Job: hold the spindle of a jar turntable upright on a thin deck, and carry its gear motor underneath. Datum: the spindle's axis and the deck's top, z up.

- Two 6005 bearings (47 outside, 12 wide), undersides at z 10 and z 43, inner rings spaced by a sleeve. The upper one is held by a DIN 472 circlip with 0.2 mm of float; a 47 × 7 shaft seal sits above that.
- The spindle's 68 mm flange turns at z 67.
- Gearhead from below: face at z 0, boss 34 h7 and 6 high on the axis, M6 bolts at (20.2, ±33.2) and (−46.2, ±33.2) that reach 9.4 mm past the face.
- Deck: four M6 weld studs, each with a flange 7.5 across and 1 high at its foot, on a 120 circle at 60, 120, 240 and 300°; a surrounding ring with a 148.4 bore, 8 thick; a 143 × 3 O-ring must seal on the deck.

Loads: 1.7 kN sideways at each bearing from a leaning hand, or 380 N that turns with the spindle; 500 N down; 20 N m of torque. Spills. 300 a year.

Bearings and gearhead must share one axis, so I turn the housing from a single piece of 6061-T6 and bore the bearing seat and the 34 mm pilot in one pass. The flange is then faced square to them. Anodising protects it from spills.

One bore of 47 K7 takes both bearings and the seal. The 380 N load turns with the spindle and so runs round the outer rings; a loose fit would let them creep. K7 alone doesn't rule that out: on a ring of 47 mm, 0/−0.011, it gives anything from 0.018 mm of play to 0.018 mm of interference, and warm aluminium opens further. So I bond both outer rings in with bearing retaining compound, which fills any play and sets the upper one where the sleeve has put it; the 0.2 mm then only keeps the circlip off it. The lower bearing stands on a 41 mm shoulder at z 10 and takes the weight. The circlip groove begins at z 55.2, which gives the upper bearing its 0.2 mm. The top ends at z 65, 2 mm below the turning flange.

The body is 62 mm, a wall of 7.5 mm round the bearings, with a 3 mm root radius. The flange is 148 mm, so the ring's bore centres it, and 10 mm thick, enough for the 9.4 mm of bolt. A 4 mm chamfer under its rim presses the O-ring onto the deck. The stud holes and the tapped holes pass through the flange inside the O-ring, where a spill could seep down to the motor and its mains wiring. So the washers on the studs are bedded in sealant, and the gearhead's bolts go in with thread locker, which also seals their threads.

The model, in CadQuery:

```python
"""Bearing housing. The lower bearing stands on the shoulder, the upper one just clear of its circlip; both outer rings are set in retaining compound. The gearhead is centred and seated underneath."""

import math
import cadquery as cq

BEARING_W = 12
BEARING_LOW, BEARING_GAP = 10, 21  # lower bearing above the deck, and the room between the two
BEARING_FLOAT = 0.2  # gap between the upper outer ring and its circlip
HOUSING_D, HOUSING_FLANGE_D, HOUSING_FLANGE_T = 62, 148, 10
HOUSING_SEAT_D, HOUSING_SHOULDER_D = 46.995, 41  # one bore of 47 K7 for both bearings, as a one-sided load runs round their outer rings
HOUSING_RIM, HOUSING_GROOVE_W = 10, 1.85  # above the upper bearing: a groove to DIN 472, then the seal
PILOT_L = 5  # the bore of 34 H7 that centres the gearhead's boss
ORING_CHAMFER = 4
HOUSING_CIRCLE, HOUSING_STUD_ANGLES = 120, (60, 120, 240, 300)
DECK_STUD_HOLE = 8
ROOT_R, EDGE = 3, 0.5  # root radius and edge break of the turned pieces
FRAME_CIRCLE = 94
GEAR_OFFSET = 13
GEAR_BOSS_D = 34
BORE_CLIP_GROOVE = 49.5  # groove diameter
BEARING_HIGH = BEARING_LOW + BEARING_W + BEARING_GAP
BEARING_TOP = BEARING_HIGH + BEARING_W
HOUSING_H = BEARING_TOP + HOUSING_RIM
HOUSING_GROOVE_Z = BEARING_TOP + BEARING_FLOAT


def polar(radius, angle):
    return radius * math.cos(math.radians(angle)), radius * math.sin(math.radians(angle))


HOUSING_HOLES = [polar(HOUSING_CIRCLE / 2, a) for a in HOUSING_STUD_ANGLES]
FRAME_HOLES = [polar(FRAME_CIRCLE / 2, 45 + 90 * k) for k in range(4)]
MOTOR_HOLES = [(x - GEAR_OFFSET, y) for x, y in FRAME_HOLES]

seat, groove, shoulder = HOUSING_SEAT_D / 2, BORE_CLIP_GROOVE / 2, HOUSING_SHOULDER_D / 2
pilot, rim, body, clip = GEAR_BOSS_D / 2, HOUSING_FLANGE_D / 2, HOUSING_D / 2, HOUSING_GROOVE_Z + HOUSING_GROOVE_W

housing = (
    cq.Workplane("XZ")
    .moveTo(pilot + EDGE, 0)
    .lineTo(rim - ORING_CHAMFER, 0)
    .lineTo(rim, ORING_CHAMFER)
    .lineTo(rim, HOUSING_FLANGE_T - EDGE)
    .lineTo(rim - EDGE, HOUSING_FLANGE_T)
    .lineTo(body + ROOT_R, HOUSING_FLANGE_T)
    .tangentArcPoint((body, HOUSING_FLANGE_T + ROOT_R), relative=False)
    .lineTo(body, HOUSING_H - EDGE)
    .lineTo(body - EDGE, HOUSING_H)
    .lineTo(seat + EDGE, HOUSING_H)
    .lineTo(seat, HOUSING_H - EDGE)
    .lineTo(seat, clip)
    .lineTo(groove, clip)
    .lineTo(groove, HOUSING_GROOVE_Z)
    .lineTo(seat, HOUSING_GROOVE_Z)
    .lineTo(seat, BEARING_LOW)
    .lineTo(shoulder, BEARING_LOW)
    .lineTo(shoulder, PILOT_L)
    .lineTo(pilot, PILOT_L)
    .lineTo(pilot, EDGE)
    .close()
    .revolve(360, (0, 0, 0), (0, 1, 0))
)

flange_top = cq.Workplane("XY", origin=(0, 0, HOUSING_FLANGE_T))
housing = housing.copyWorkplane(flange_top).pushPoints(HOUSING_HOLES).hole(DECK_STUD_HOLE)
housing = housing.copyWorkplane(flange_top).pushPoints(MOTOR_HOLES).hole(6)  # M6, for the gear motor's through-bolts

result = housing
```
